A digital video unit stands on edge in a small quadcopter, and this bracket holds its front end. Another holds the rear.

Take the base plate's top as zero height, and measure sideways from the middle. The unit is 13 mm wide and 29 mm high, with its centre 17.5 mm up. At the bracket each flank has two M2 threads, 7.5 and 27.5 mm up. The base plate is 1.5 mm thick, with 2.4 mm holes 4.2 mm to each side.

Foam bumpers leave 9.2 mm to each side, up to 13.5 mm high. Unit and brackets must lift out upward between them once the top plate is off. That plate's underside is 25 mm up, with a window 8.45 mm to each side. The window's rims need support here against 19 N in a hard landing. The bracket may be flown empty and must then survive knocks. Plan for 500 a year.

An empty bracket must bear knocks, so I make it a closed hoop instead of two posts. It is 16.3 mm wide, 6 mm deep and 33.8 mm high, with 1.5 mm walls and 13.3 mm inside for the unit. Countersunk holes in the legs take the unit's M2 screws.

Feet outside the legs would catch under the foam, so the fixing is inside. Two nuts drop into hexagon pockets in the 2.5 mm sill, and M2 × 4 screws come up through the base. With 1.5 mm of plate, the screw ends flush with the sill.

At 25 mm height a shoulder reaches 2 mm out on each side and supports the window's rims. It sits above the foam, so the hoop still lifts out.

The hoop is printed in PA12 powder, lying flat, so that the layers run round it and a knock does not pull them apart.

The model, in CadQuery:

```python
"""Front bridge."""

import math

import cadquery as cq

PRINTED_CLEAR = 2.2
HEAD_H = 1.3
BRIDGE_SCREW_LENGTH = 4
NUT_AF = 4
NUT_H = 1.6
PRINT_PLAY = 0.3  # between a nylon print and what slides in or past it
BOTTOM_T = 1.5
STANDOFF_LENGTH = 25
BOTTOM_Z = HEAD_H
DECK_Z = BOTTOM_Z + BOTTOM_T
VIDEO_SQUARE = 20
VIDEO_H = 29
VIDEO_W = 13
VIDEO_Z = 20.3
VIDEO_SINK_D = 3.8  # head of an ISO 7046 M2
BRIDGE_DEPTH, BRIDGE_EDGE_R = 6, 0.7
BRIDGE_WALL = 1.5
BRIDGE_X = (VIDEO_W + PRINT_PLAY) / 2 + BRIDGE_WALL
BRIDGE_H = VIDEO_Z - DECK_Z + VIDEO_H / 2 + PRINT_PLAY + BRIDGE_WALL
SILL_H = BRIDGE_SCREW_LENGTH - BOTTOM_T
NUT_PLAY = 0.1  # in its hexagon pocket
NUT_Z = SILL_H - NUT_H
SILL_SCREW_X = 4.2  # the front bridge has no feet, so that it lifts out between the bumpers
SHOULDER_W, SHOULDER_T = 2, 1  # on the front bridge; they prop the rims of the top plate's window
ON_FLOOR = (True, True, False)


def bridge_hoop(screw_x):
    """A closed hoop; it rises through the top plate's window, which backs it sideways. Two sunk nuts clamp it to the bottom plate."""
    window = (
        cq.Workplane("XY")
        .workplane(offset=SILL_H)
        .box(VIDEO_W + PRINT_PLAY, BRIDGE_DEPTH, BRIDGE_H - SILL_H - BRIDGE_WALL, centered=ON_FLOOR)
    )
    bridge = (
        cq.Workplane("XY")
        .box(2 * BRIDGE_X, BRIDGE_DEPTH, BRIDGE_H, centered=ON_FLOOR)
        .edges("not <Z")
        .fillet(BRIDGE_EDGE_R)
        .cut(window)
    )
    for side in (-1, 1):
        leg = cq.Plane(origin=(side * BRIDGE_X, 0, VIDEO_Z - DECK_Z), xDir=(0, 0, 1), normal=(side, 0, 0))
        bridge = (
            bridge.copyWorkplane(cq.Workplane(leg))
            .pushPoints([(-VIDEO_SQUARE / 2, 0), (VIDEO_SQUARE / 2, 0)])
            .cskHole(PRINTED_CLEAR, VIDEO_SINK_D, 90, depth=BRIDGE_WALL)
        )
    screws = [(-screw_x, 0), (screw_x, 0)]
    holes = cq.Workplane("XY").pushPoints(screws).circle(PRINTED_CLEAR / 2).extrude(SILL_H)
    nuts = (
        cq.Workplane("XY")
        .workplane(offset=NUT_Z)
        .pushPoints(screws)
        .polygon(6, (NUT_AF + NUT_PLAY) / math.cos(math.pi / 6))
        .extrude(NUT_H)
    )
    return bridge.cut(holes).cut(nuts)


hoop = bridge_hoop(SILL_SCREW_X)
under = STANDOFF_LENGTH - SHOULDER_T
shoulder = (
    cq.Workplane("XZ")
    .polyline([
        (BRIDGE_X, under - SHOULDER_W),
        (BRIDGE_X + SHOULDER_W, under),
        (BRIDGE_X + SHOULDER_W, STANDOFF_LENGTH),
        (BRIDGE_X, STANDOFF_LENGTH),
    ])
    .close()
    .extrude(BRIDGE_DEPTH / 2 - BRIDGE_EDGE_R, both=True)
)

result = hoop.union(shoulder).union(shoulder.mirror("YZ"))
```
